Behind the circuit board of a robot joint, a carrier holds the brake solenoid, a magnetic read head and a small bearing. Positions are (x, y) in mm from the joint's axis.

- Support: four M3 posts on a 48 radius, at 45° to the axes.
- Bearing: outside 21, flanged, bonded in at (0, 0).
- Solenoid: two M2 screws at (−33, ±7). Its 4.5 plunger comes through at (−33, 0).
- Read head: two M2 screws at (±5.5, 15.5). Its magnetic ring turns just beneath it.
- Cable ties: at (24, −22) for wires running at 225°, and at (18, 16) for wires running at 270°.
- Sockets on the board below must stay open to plugs: (35, 3), (35.5, 15), (34, −12), (0, 45), (−12, −45), (0, −45.5), (10, −45) and (−45, −14).
- Everything fits inside a 110 circle.

Loads are a few newtons, plus a finger's push. Yearly need: 10,500.

All the mountings lie in one plane and the loads are small, so a flat blank will do. At 10,500 a year a piercing and blanking die pays, and it holds bearing, read head and solenoid in fixed relation. The sheet is 5052 aluminium, 1.5 mm thick. Steel would draw the field of the magnetic ring beside the read head.

The sockets decide the outline. A round plate that reached the posts would cover them all. A near-square one, 79 by 78 mm, reaches the posts with its corners, while its sides stop 39 or 40 mm from the axis and leave the outer sockets open. A bay cut back to x = 26 frees the three sockets on the right. The corners are rounded and stay within the 110 mm circle.

The solenoid hangs almost on the line between two posts, so its push hardly bends the plate. The bearing's hole is 21.04 mm, which leaves a film for the adhesive. Each cable tie gets a pair of 3 mm holes, 6 mm apart across the wires. The smallest holes, 2.2 mm, are still wider than the sheet is thick. The tie at (24, −22) sets the rounding of the bay's two inner corners, 14 mm. With 6 mm, its outer hole would leave only 0.9 mm to the edge of the bay, less than the sheet's thickness, and the strip would bulge or tear in the die. With 14 mm it leaves 2.3 mm, and the middles of the three sockets in the bay still lie 8 mm or more from the edge.

The model, in CadQuery:

```python
"""Large rear plate."""

import math
import cadquery as cq

post_r, post_angles = 48, (45, 135, 225, 315)
star_r = 31
tube_bearing_d = 21
output_ring_d = 35
ties, TIE_HOLE = [(24, -22, 225), (18, 16, 270)], 3
FIT = 0.02
TRACK_W = 4
PLATE_T = 1.5
PIN_OUTSET = 2
SOLENOID_SCREWS = 7
PLUNGER_D = 4.5
READER_SCREWS = 5.5
PLATE_HALF = 39


def sin(a):
    return math.sin(math.radians(a))


def cos(a):
    return math.cos(math.radians(a))


def polar(r, a):
    return r * cos(a), r * sin(a)


def circle_of(r, angles):
    return [polar(r, a) for a in angles]


def tie_holes(x, y, heading):
    return [(x + dx, y + dy) for dx, dy in circle_of(TIE_HOLE, (heading - 90, heading + 90))]


pin_spot = (-star_r - PIN_OUTSET, 0)
reader_y = (output_ring_d - TRACK_W) / 2  # the middle of the read head lies over the middle of the ring's track
solenoid_screws = [(pin_spot[0], k * SOLENOID_SCREWS) for k in (1, -1)]
reader_screws = [(k * READER_SCREWS, reader_y) for k in (1, -1)]

# square, with a bay over the plugs; its wide inner corners leave 2.3 beside a tie's hole
half = [(26, 22, 14), (PLATE_HALF, 28, 2), (PLATE_HALF, PLATE_HALF, 4), (-PLATE_HALF - 1, PLATE_HALF, 4)]
plate_corners = half + [(x, -y, radius) for x, y, radius in reversed(half)]

# spots and diameter
plate_holes = [
    ([(0, 0)], tube_bearing_d + 2 * FIT),
    ([pin_spot], PLUNGER_D + 1.5),
    (circle_of(post_r, post_angles), 3.2),
    (solenoid_screws + reader_screws, 2.2),
    ([spot for tie in ties for spot in tie_holes(*tie)], TIE_HOLE),
]

plate = cq.Workplane("XY").polyline([corner[:2] for corner in plate_corners]).close().extrude(PLATE_T)
for x, y, radius in plate_corners:
    plate = plate.edges(cq.selectors.NearestToPointSelector((x, y, PLATE_T / 2))).fillet(radius)

for spots, d in plate_holes:
    plate = plate.faces(">Z").workplane(origin=(0, 0, 0)).pushPoints(spots).hole(d)

result = plate
```
